A 6 mm dip tube has to slide up and down through a bioreactor's lid and stay tight at 0.5 bar while it does. Design the fitting that guides and seals it.

Heights are from the top of the 11 mm lid. The fitting enters from below: 11.5 mm bore up to -6.5, then an 11.3 mm hole with flats 10.2 apart. It seals there with a 9 x 1.5 O-ring. An M10 x 1 nut, 4 mm high, pulls it up with 3 N m, and the fitting must not turn.

The tube is sealed by a 6 x 1.5 O-ring and gripped by a slit ferrule. The ferrule's cone is 20° to the axis, with a 6.8 mm nose that comes to rest at 10.5. A cap nut, M10 x 1, pushes on the ferrule and occupies 6 to 19.

Culture splashes the foot. It is steamed at 121 °C. Quantity: 600 a year.

Sealing and gripping are kept apart, so the tube stays tight even with the cap nut slack.

The tube's O-ring sits in the 14 mm flange at the very foot. Its groove is 8.4 mm across, which gives 20% squeeze on a 6 mm tube, and it starts 0.85 mm above the lower face, so little culture can creep in. Above it the bore is 6.2 mm.

The outer O-ring seals in the lid's bore, and flats 10.1 apart stop the fitting turning. The M10 x 1 thread runs up to 12 mm, enough for the lid nut and six turns of cap nut. A 20° cone in the mouth meets the ferrule's nose at 10.5 mm.

The nut's 1,500 N acts on 25 mm² at the thread relief, or 60 MPa. The cone leaves only about 0.25 mm of lip at the chamfered top, which must be deburred with care.

It is turned from 316L bar, its flats are milled, and it is electropolished.

The model, in CadQuery:

```python
"""Tube gland."""

from math import radians, tan
import cadquery as cq

EDGE = 0.5
UNDERCUT, RELIEF = 0.8, 2  # depth and width at the end of a thread
PLAY = 0.1  # of a spigot in its bore
SQUEEZE, GROOVE_W = 0.8, 1.4  # an O-ring's fitted height and its groove's width, in cords
PLATE_T = 11
SMALL_HOLE = 11.5
KEYHOLE_FLATS = 10.2
FLANGE_D = 14
FLANGE_T = 3
STEM_THREAD = (10, 1)
STEM_RING = (9, 1.5)
STEM_RING_Z = -8.7
STEM_THREAD_Z = -1
STEM_KEY_D, STEM_KEY_Z, STEM_FLATS = 11, -6.8, KEYHOLE_FLATS - PLAY  # lies in the plate's keyhole
FLANGE_Z = -PLATE_T - FLANGE_T
GLAND_TOP_Z, GLAND_BORE, TUBE_RING, TUBE_RING_Z = 12, 6.2, (6, 1.5), -12.1
FERRULE_Z = 10.5
FERRULE_NOSE = 6.8
FERRULE_CONE = 20
TUBE_D = 6


def section(*points):
    """The half section through (radius, height) points."""
    return cq.Workplane("XZ").polyline(points).close()


def groove(bore, ring, z):
    """Points of an O-ring's groove in a spigot that enters this bore."""
    skin, root, half = (bore - PLAY) / 2, bore / 2 - SQUEEZE * ring[1], GROOVE_W * ring[1] / 2
    return [(skin, z - half), (root, z - half), (root, z + half), (skin, z + half)]


def flanged(flange_d, flange_t, hole, ring, ring_z, top):
    """Points of what enters the plate from below: a flange, and a spigot with an O-ring groove."""
    rim, skin, foot = flange_d / 2, (hole - PLAY) / 2, -PLATE_T - flange_t
    return [(rim - EDGE, foot), (rim, foot + EDGE), (rim, -PLATE_T), (skin, -PLATE_T), *groove(hole, ring, ring_z), (skin, top)]


def threaded(thread, relief_z, thread_z, top):
    """Points of a relief and the thread above it."""
    r = thread[0] / 2
    return [(r - UNDERCUT, relief_z), (r - UNDERCUT, thread_z), (r, thread_z), (r, top - UNDERCUT), (r - UNDERCUT, top)]


def flats(across, low, high):
    """What two flats take away."""
    return (
        cq.Workplane("XY", origin=(0, 0, low))
        .pushPoints([(-across, 0), (across, 0)])
        .box(across, 2 * across, high - low, centered=(True, True, False))
    )


def make_insert(thread_top, *rest):
    """The stem of a small port's insert; rest are the points from the top of its thread back to its foot."""
    relief = STEM_THREAD_Z - RELIEF
    return (
        section(*flanged(FLANGE_D, FLANGE_T, SMALL_HOLE, STEM_RING, STEM_RING_Z, STEM_KEY_Z), (STEM_KEY_D / 2, STEM_KEY_Z), (STEM_KEY_D / 2, relief),
                *threaded(STEM_THREAD, relief, STEM_THREAD_Z, thread_top), *rest)
        .revolve(360, (0, 0), (0, 1))
        .cut(flats(STEM_FLATS, STEM_KEY_Z, relief))
    )


bore, slope = GLAND_BORE / 2, tan(radians(FERRULE_CONE))
mouth = FERRULE_NOSE / 2 + (GLAND_TOP_Z - FERRULE_Z) * slope
tube_groove = (
    cq.Workplane("XY", origin=(0, 0, TUBE_RING_Z - GROOVE_W * TUBE_RING[1] / 2))
    .circle(TUBE_D / 2 + SQUEEZE * TUBE_RING[1])
    .extrude(GROOVE_W * TUBE_RING[1])
)

result = make_insert(
    GLAND_TOP_Z, (mouth, GLAND_TOP_Z), (bore, GLAND_TOP_Z - (mouth - bore) / slope), (bore, FLANGE_Z)
).cut(tube_groove)
```
